This is the lower half of a drone's hollow folding arm, which is split at mid-height. Datum: fold axis at x 0, y 0; x toward the motor; folding goes toward -y; z 0 at the split.
- Body: 5.6 mm post, collar at z -3.35, open stop at y 5.35; fold 110°.
- Spring nose, outer radius 1.7 mm, z -0.3 to -4.3: meets the hinge at 149.5° from x when open, 259.5° folded, with 11 and 8 N. The open arm must hold 0.04 N·m and be pressed on its stop.
- Upper half: screw holes at x 25.25 and 52.75; 1.5 mm locating hole at (17.2, -2.2).
- Motor: x 80.7; screws on an 11 mm circle at 0, 120 and 240°, the last seating on the upper half at z -1.2.
- Downward lens, 19.2 x 6.4 mm, at x 39; the lower face of its board at z -2.15.
- Wires: three of 0.7 mm from the motor and two of 0.5 mm from the lamp run inside the arm to the hinge; the motor's dip to about z -1.3 at x 70.
- Floor: z -33; landing 10 N down, 5 N sideways.
- Mark for anticlockwise rotation.
- 100,000 a year.

Hinge, lamp housing, motor pod and landing leg all open toward the split or the underside, so one ABS moulding can hold them, with walls near 1 mm to save weight far from the body.

The ring has a radius of 5.5 mm and two shallow notches with 26° flanks. The folded notch sits square to the spring. The open one lies 5° past the stop, so the nose rests high on a flank, on its round shoulder, and keeps pressing the arm home. The slope there is only 17°, and the nose touches 5.4 mm from the axis and 0.5 mm to the side. With friction of 0.2, the notch holds 11 × (5.4 × tan 29° + 0.5) = 38 N·mm, and friction on the post adds 12.5 × 0.2 × 2.8 = 7 N·mm. The open arm so holds about 45 N·mm, narrowly over the 40 needed, and not by the notch alone. A slope at the ring's lower face lets the arm drop in over the spring.

A peg helps to align the halves, and two bosses take their screws. Wells take the motor screws; the third boss stops at z -1.3, clear of the seat on the upper half.

The leg tapers toward the floor and is cored to z -21. Sideways, 5 N × 27 mm on a modulus of about 28 mm³ gives 5 MPa at the pod. One raised pip marks the rotation.

CAD program (CadQuery, mm):

```python
"""Front right cover."""

import math
import cadquery as cq

WALL = 1.2
THIN = 1.0
DRAFT = 0.7
CLEAR_D = 1.7
WELL_D = 3.1
LEAD_IN = 0.3
FRONT_Z = 27  # height of the front arms' split above the body's belly, as is GROUND_Z
FRONT = dict(z=FRONT_Z, sweep=30.5, fold=110, length=80.7)
NECK_H = 3.3
BEAM_H = 4.4
RING_BORE = 5.8
HUB_D = 8
RING_R = 5.5
LEAF_T = 0.3
NOSE_BEND_R = 1.4
NOTCH_DEPTH, NOTCH_ANGLE, NOTCH_SPAN, NOTCH_R = 0.45, 26, 16, 1.2
NOTCH_PAST, NOTCH_LEAD_IN = 5, 0.8  # the open notch lies so many degrees past the stop, so the nose rests on its flank and presses the arm home
BEAM_PLAN = [(-73.6, -1.6, 1), (-67, -6.1, 2), (-13, -4.7, 8), (-6.5, -6.4), (-6.5, 6.4), (-13, 4.7, 8), (-70.8, 6.1, 1.5)]
FRONT_NECK = [(0, -4.9), (18, -4.9), (18, 5.3), (0, 5.3)]
POD_R = 9.5
POD_DEPTH = 6
MOTOR_CIRCLE_R = 5.5
MOTOR_HOLES = (0, 120, 240)
POD_BOSS_TOPS = (0, 0, -WALL - 0.1)  # the last boss clears a screw's seat on the beam
POD_BOSS_END = 8.6  # the bosses run into the pod's wall
PEG_WEB = 2  # joins the peg's boss to the neck's floor
LEG_ANGLE, GROUND_Z = 60, -6
PIP_D, PIP_S = 1.2, -14.5
LENS_S, LENS_L, LENS_W, LENS_PITCH = -41.7, 19.2, 6.4, 27.5
LIGHT_BOARD_Z = -2.15


def lean(height, draft=DRAFT):
    return abs(height) * math.tan(math.radians(draft))


def polar(radius, degrees, about=(0, 0)):
    return about[0] + radius * math.cos(math.radians(degrees)), about[1] + radius * math.sin(math.radians(degrees))


def rectangle(x0, x1, y0, y1, r=0):
    return [(x0, y0, r), (x1, y0, r), (x1, y1, r), (x0, y1, r)]


def outline(points, inset=0, z=0):
    """A wire at height z through anticlockwise corners (x, y, radius), moved in by inset."""
    spots, count = [cq.Vector(p[0], p[1]) for p in points], len(points)
    ways = [(spots[(k + 1) % count] - spots[k]).normalized() for k in range(count)]
    corners = []
    for k, point in enumerate(points):
        before, after = ways[k - 1], ways[k]
        inward = cq.Vector(-before.y - after.y, before.x + after.x) * (1 / (1 + before.dot(after)))
        at, turn = spots[k] + inward * inset, math.atan2(before.cross(after).z, before.dot(after))
        if len(point) < 3 or not point[2]:
            corners.append([at])
            continue
        radius = max(point[2] - math.copysign(1, turn) * inset, 0.2)
        reach, rise = radius * math.tan(abs(turn) / 2), math.copysign(radius / math.cos(turn / 2) - radius, turn)
        corners.append([at - before * reach, at + inward.normalized() * rise, at + after * reach])
    path = cq.Workplane("XY", origin=(0, 0, z)).moveTo(corners[0][0].x, corners[0][0].y)
    for k, corner in enumerate(corners):
        if k:
            path = path.lineTo(corner[0].x, corner[0].y)
        if len(corner) > 1:
            path = path.threePointArc(corner[1], corner[2])
    return path.close().val()


def stack(*wires):
    """A ruled loft through wires."""
    return cq.Solid.makeLoft(list(wires), True)


def prism(points, z0, z1, draft=DRAFT, inset=0):
    """An outline drawn at z0 and extruded to z1, narrowing by the draft."""
    return stack(outline(points, inset, z0), outline(points, inset + lean(z1 - z0, draft), z1))


def cone(at, d, z0, z1, draft=0):
    """A round of diameter d at z0, narrowing toward z1."""
    start, way = cq.Vector(at[0], at[1], z0), cq.Vector(0, 0, math.copysign(1, z1 - z0))
    if draft:
        return cq.Solid.makeCone(d / 2, d / 2 - lean(z1 - z0, draft), abs(z1 - z0), start, way)
    return cq.Solid.makeCylinder(d / 2, abs(z1 - z0), start, way)


def turned(degrees, about=(0, 0)):
    return cq.Location(cq.Vector(about[0], about[1], 0), cq.Vector(0, 0, 1), degrees)


def bosses(body, places, d, tip, root):
    """Bosses of diameter d at the tip, with draft to the root."""
    for at in places:
        body = body.union(cone(at, d, tip, root, -1))
    return body


def wells(body, places, seat, mouth):
    """Wells for screw heads, and the clearance holes beyond their seats."""
    for at in places:
        body = body.cut(cone(at, WELL_D, seat, mouth, -DRAFT))
        body = body.cut(cone(at, CLEAR_D, seat, seat + math.copysign(WALL + 0.1, seat - mouth)))
    return body


def at_motor(arm, points):
    return [(p[0] + arm["length"], *p[1:]) for p in points]


def motor_screws(arm):
    return at_motor(arm, [polar(MOTOR_CIRCLE_R, angle) for angle in MOTOR_HOLES])


def lens_screws(arm):
    return at_motor(arm, [(LENS_S + way * LENS_PITCH / 2, 0) for way in (-1, 1)])


def arm_pegs(arm):
    return at_motor(arm, [(-63.5, -2.2)])


def arm_half(arm):
    """The cover's ring, neck and hollow beam."""
    beam = at_motor(arm, BEAM_PLAN)
    channel = at_motor(arm, [(-66, -5.6), (-14, -4.7), (-14, 4.7), (-66, 5.9)])
    neck_hollow = cq.Workplane(obj=prism(FRONT_NECK, 0, WALL - NECK_H, 1, WALL)).cut(cone((0, 0), HUB_D, -4, 4))
    return (
        cq.Workplane(obj=stack(outline(beam), outline(beam, 0.08, -NECK_H - 0.1), outline(beam, 0.85, -BEAM_H)))
        .union(prism(FRONT_NECK, 0, -NECK_H, 1))
        .union(cone((0, 0), 2 * RING_R, 0, -NECK_H, 1))
        .cut(stack(outline(channel, THIN), outline(channel, THIN + 0.06, 0.3 - NECK_H), outline(channel, THIN + 0.4, THIN - BEAM_H)))
        .cut(neck_hollow)
        .cut(prism(at_motor(arm, rectangle(-16, -7, -3.5, 3.5)), 0, -(NECK_H - THIN - 0.1), 1))
        .cut(cone((0, 0), RING_BORE, LEAD_IN - NECK_H, 0, -0.55))
        .cut(cone((0, 0), RING_BORE, LEAD_IN - NECK_H, -NECK_H, -45))
    )


def leg(arm):
    """The long leg of a front pod; x points away from the motor's axis."""
    tip = GROUND_Z - arm["z"]
    foot = rectangle(5, 8, -2.3, 2.3, 1)
    return stack(outline(rectangle(2, 8.4, -2.9, 2.9, 1.4), 0, 0.5 - POD_DEPTH), outline(foot, 0, tip + 0.5), outline(foot, 0.5, tip))


def detent_notch():
    """A shallow V along x that seats the leaf's nose on its flanks, with round shoulders and a lead-in at the ring's lower face"""
    flank, span = math.radians(NOTCH_ANGLE), math.radians(NOTCH_SPAN)
    apex = RING_R - NOTCH_DEPTH - (NOSE_BEND_R + LEAF_T) * (1 / math.cos(flank) - 1)
    half = (RING_R - apex * math.cos(span)) / (math.tan(flank) * math.cos(span) + math.sin(span))
    shoulder = (apex + half * math.tan(flank), half)
    run_out = polar(2.2, 90 + NOTCH_SPAN, shoulder)
    left = [(RING_R + 2, run_out[1]), run_out, (*shoulder, NOTCH_R)]
    plan = [*left, (apex, 0, NOTCH_R), *((x, -y, *r) for x, y, *r in reversed(left))]

    def level(deeper, z):
        return outline([(x - deeper, *rest) for x, *rest in plan], z=z)

    return stack(level(0.02, 0.1), level(0.02 + lean(NECK_H, 1), 0.6 - NECK_H), level(NOTCH_LEAD_IN, -0.1 - NECK_H))


def arm_cover(arm):
    motor = at_motor(arm, [(0, 0)])[0]
    lens = at_motor(arm, [(LENS_S, 0)])[0]
    foot = turned(LEG_ANGLE, motor)
    tip = GROUND_Z - arm["z"]

    cover = arm_half(arm)
    for turn in (-NOTCH_PAST, arm["fold"]):
        cover = cover.cut(detent_notch().moved(turned(180 - arm["sweep"] + turn)))

    cover = (
        cover
        .union(cone(motor, 2 * POD_R, 0, 0.8 - POD_DEPTH, 1))
        .union(cone(motor, 2 * (POD_R - lean(POD_DEPTH - 0.8, 1)), 0.8 - POD_DEPTH, -POD_DEPTH, 40))
        .union(leg(arm).moved(foot))
        .cut(cone(motor, 2 * (POD_R - THIN - 0.1), 0, THIN - POD_DEPTH, 1))
        .cut(prism(at_motor(arm, rectangle(-12, -7, -3.5, 3.5)), 0, -(NECK_H - THIN - 0.1), 1))
        .cut(stack(outline(rectangle(3.2, 7.2, -1.7, 1.7, 0.6), 0, -4), outline(rectangle(5.1, 7, -1.2, 1.2, 0.4), 0, -21)).moved(foot))
        .cut(prism(rectangle(5.9, 7.1, -1.4, 1.4, 0.4), tip, tip + 0.25, 20).moved(foot))
    )

    boss = [(2.9, -2.6, 2.5), (POD_BOSS_END, -2.6), (POD_BOSS_END, 2.6), (2.9, 2.6, 2.5)]
    for angle, top in zip(MOTOR_HOLES, POD_BOSS_TOPS):
        cover = cover.union(prism(boss, 0.5 - POD_DEPTH, top).moved(turned(angle, motor)))
    cover = wells(cover, motor_screws(arm), -WALL, -POD_DEPTH - 0.5)

    cover = bosses(cover, lens_screws(arm), WELL_D + 1.9, LIGHT_BOARD_Z, 0.6 - BEAM_H)
    cover = wells(cover, lens_screws(arm), THIN - BEAM_H, -BEAM_H - 0.5)
    cover = cover.cut(cq.Workplane("XY", origin=(*lens, -BEAM_H)).slot2D(LENS_L + 0.2, LENS_W + 0.2).extrude(THIN))

    cover = bosses(cover, arm_pegs(arm), 2.6, 0, 0.6 - BEAM_H)
    u, v = arm_pegs(arm)[0]
    return (
        cover
        .union(prism(rectangle(u - PEG_WEB, u, v - PEG_WEB / 2, v + PEG_WEB / 2), WALL - NECK_H, 0.6 - BEAM_H, -DRAFT))
        .union(cone((u, v), 1.4, -0.1, 1.6))
    )


cover = arm_cover(FRONT)

result = bosses(cover, at_motor(FRONT, [(PIP_S, 0)]), PIP_D, -0.25 - BEAM_H, 0.3 - BEAM_H)
```
